This part carries 24 filled microtubes on a bench centrifuge's shaft at 20,000 rpm. Heights are from a plane 1 mm below the wide end of the shaft's cone.

- Shaft cone: 20 mm at the wide end, 16° included, 18.5 mm long.
- Tubes: 10.8 mm across under a 13 mm rim, about 38 to 39 mm long below it, 3.4 g each. All tips see the same field, at least 35,000 × g.
- Lid: lands at height 47. Its seals, centred at height 44, run in bores of 140 and 49 mm.
- Clamp: a 21.9 mm washer, its lower edge chamfered by 1 mm, lies at height 20.5. Above it a cover with an M48 × 1.5 thread fills heights 28.5 to 36.5.
- Data carrier: 10 × 4.5 mm, 0.7 g, facing down at height 1, 17 mm from the axis. It must not upset the balance.
- Room: 210 mm across.
- Cleaning: neutral detergent, ethanol, steam at 121 °C.
- Number: 1,000 a year.

At 20,000 rpm the tips need a radius of at least 78 mm. One ring of bores at 45°, with mouths at 59.5 mm, puts them at 86.4 mm.

A free aluminium ring at the skirt's 91 mm radius carries 2,810 × 191² = 102 MPa from its own mass alone. That calls for wrought 7075-T6, turned from billet on both sides, with the bores then cut on five axes.

The band is square to the bores, so the drill does not start on a slant. The skirt runs parallel to them and leaves 1.9 mm along their flanks; 3 mm stay behind their round bottoms. The underside is hollow to save mass, under a 9.5 mm web with 8 mm fillets.

Bores are cut at 11.05 mm, because hard anodising takes 0.03 mm.

The carrier and its pocket leave one side 0.34 g light. A second pocket opposite, 1.5 mm deep, evens that out.

CAD program (CadQuery, mm):

```python
"""Rotor body."""

import math
import cadquery as cq

DEBURR, BREAK, ROUND, BLEND, SWEEP = 0.3, 0.5, 1, 2, 4  # edge breaks and fillet radii
PLACES, FIRST_PLACE, BORE_ANGLE = 24, 6.5, 45
BORE_D, MOUTH_D, MOUTH_R, MOUTH_Z = 11.05, 11.6, 59.5, 33  # a full 11 is left once the bores are anodised
BORE_DEPTH = 32.5  # at full diameter; the round bottom goes on to 38, so that a tube stands on its tip with its rim just off the band
SKIRT_R, SKIRT_Z, FOOT_CHAMFER = 91, 12, 6
RIM_R, RIM_BORE_R, RIM_Z, RIM_LAND_R, RIM_CHAMFER = 73, 70, 47, 71.5, 2.5
LEDGE_Z, GUTTER_R, GUTTER_W = 38, 67.5, 4
BOWL_R, FLOOR_Z, COLLAR_R, COLLAR_BORE_R, COLLAR_Z = 54.5, 23.5, 27, 24.5, 47
FOOT_R, CEILING_Z, WEB_FILLET, BOSS_R, BOSS_Z = 77, 14, 8, 24, 1
CONE_D, CONE_ANGLE, CONE_LENGTH = 20, 16, 19.5  # the tapered bore for the shaft's cone, 1 mm longer than the cone, which so stops short of the washer
THREAD_D = 48
RELIEF_D, RELIEF_W = 48.4, 3
LEAD_IN_R, LEAD_IN_Z = 0.6, 1.6  # 20 degrees, where a seal enters
TAG_R = 17
POCKET_D = 10.1
POCKET_DEPTH = 4.6
BALANCE_DEPTH = 1.5  # an empty pocket opposite makes up for the carrier's lighter weight
COVER_Z = 36.5
COVER_T = 8
SEAT_D = 22
SLOPE = math.tan(math.radians(BORE_ANGLE))
BAND_R, BAND_Z = MOUTH_R + (LEDGE_Z - MOUTH_Z) / SLOPE, MOUTH_Z - (MOUTH_R - BOWL_R) * SLOPE  # the band is square to the bores
WAIST_Z, CEILING_R = SKIRT_Z + (SKIRT_R - RIM_R) / SLOPE, FOOT_R - CEILING_Z * SLOPE  # the skirt is parallel to them
CONE_TOP_R, SEAT_Z = CONE_D / 2 - CONE_LENGTH * math.tan(math.radians(CONE_ANGLE / 2)), BOSS_Z + CONE_LENGTH
SHOULDER_Z = COVER_Z - COVER_T
GUTTER_IN_R, GUTTER_OUT_R = GUTTER_R - GUTTER_W / 2, GUTTER_R + GUTTER_W / 2
POCKETS = [(TAG_R, POCKET_DEPTH), (-TAG_R, BALANCE_DEPTH)]
AXIS = (0, 0, 0), (0, 1, 0)  # the rotor's axis, as seen on the XZ workplane


def half_section(corners):
    """A face to revolve, from corners (r, z) or (r, z, fillet radius)."""
    points = [corner[:2] for corner in corners]
    section = cq.Sketch().polygon(points + points[:1])
    for r, z, radius in [corner for corner in corners if len(corner) == 3]:
        section = section.reset().vertices(cq.selectors.NearestToPointSelector((r, z, 0))).fillet(radius)
    return cq.Workplane("XZ").placeSketch(section.reset())


def groove(mouth_r, root_r, z, width):
    return half_section([(mouth_r, z), (root_r, z), (root_r, z + width), (mouth_r, z + width)])


BODY_CONE = [(CONE_TOP_R, SEAT_Z, BREAK), (CONE_D / 2, BOSS_Z, ROUND)]
BODY_BOSS = [(BOSS_R, BOSS_Z, ROUND), (BOSS_R, CEILING_Z, WEB_FILLET)]
BODY_HOLLOW = [(CEILING_R, CEILING_Z, WEB_FILLET), (FOOT_R, 0, ROUND)]
BODY_FOOT = [(SKIRT_R - FOOT_CHAMFER, 0, BLEND), (SKIRT_R, FOOT_CHAMFER, BLEND)]
BODY_SKIRT = [(SKIRT_R, SKIRT_Z), (RIM_R, WAIST_Z, SWEEP), (RIM_R, RIM_Z - RIM_CHAMFER, ROUND), (RIM_LAND_R, RIM_Z)]
BODY_BOWL = [(RIM_BORE_R + LEAD_IN_R, RIM_Z), (RIM_BORE_R, RIM_Z - LEAD_IN_Z, BLEND), (RIM_BORE_R, LEDGE_Z + ROUND, ROUND),
             (GUTTER_OUT_R, LEDGE_Z), (BAND_R, LEDGE_Z), (BOWL_R, BAND_Z, ROUND), (BOWL_R, FLOOR_Z, BLEND)]
BODY_COLLAR = [(COLLAR_R, FLOOR_Z, BLEND), (COLLAR_R, COLLAR_Z, BREAK)]
BODY_COLLAR_BORE = [(COLLAR_BORE_R + LEAD_IN_R, COLLAR_Z), (COLLAR_BORE_R, COLLAR_Z - LEAD_IN_Z, BLEND), (COLLAR_BORE_R, COVER_Z + BREAK)]
BODY_THREAD = [(THREAD_D / 2, COVER_Z), (THREAD_D / 2, SHOULDER_Z)]
BODY_SEAT = [(SEAT_D / 2, SHOULDER_Z, BREAK), (SEAT_D / 2, SEAT_Z, ROUND)]
BODY = BODY_CONE + BODY_BOSS + BODY_HOLLOW + BODY_FOOT + BODY_SKIRT + BODY_BOWL + BODY_COLLAR + BODY_COLLAR_BORE + BODY_THREAD + BODY_SEAT
RELIEF = (THREAD_D / 2, RELIEF_D / 2, SHOULDER_Z, RELIEF_W)
GUTTER_CHAMFER = [(GUTTER_IN_R - DEBURR, LEDGE_Z), (GUTTER_IN_R + ROUND, LEDGE_Z - DEBURR - ROUND), (GUTTER_IN_R + ROUND, LEDGE_Z)]

r, lead = BORE_D / 2, (MOUTH_D - BORE_D) / 2
bore = (  # about its mouth, with a lead-in and a round bottom
    cq.Workplane("XZ")
    .moveTo(0, BREAK)
    .lineTo(MOUTH_D / 2 + BREAK, BREAK)
    .lineTo(r, -lead)
    .lineTo(r, -BORE_DEPTH)
    .threePointArc((r * math.sqrt(0.5), -BORE_DEPTH - r * math.sqrt(0.5)), (0, -BORE_DEPTH - r))
    .close()
    .revolve(360, *AXIS)
    .rotate((0, 0, 0), (0, 1, 0), -BORE_ANGLE)
)
bores = (
    cq.Workplane("XY", origin=(0, 0, MOUTH_Z))
    .polarArray(MOUTH_R, FIRST_PLACE, 360, PLACES)
    .eachpoint(lambda mouth: bore.val().moved(mouth), True)
)
# the gutter catches a leak that runs down the rim at standstill
gutter = cq.Workplane("XZ").moveTo(GUTTER_R, LEDGE_Z).circle(GUTTER_W / 2).revolve(360, *AXIS)

body = (
    half_section(BODY).revolve(360, *AXIS)
    .cut(groove(*RELIEF).revolve(360, *AXIS))
    .cut(gutter)
    .cut(half_section(GUTTER_CHAMFER).revolve(360, *AXIS))
    .cut(bores)
)
for x, depth in POCKETS:
    body = body.cut(cq.Workplane("XY", origin=(x, 0, BOSS_Z)).circle(POCKET_D / 2).extrude(depth))

result = body
```
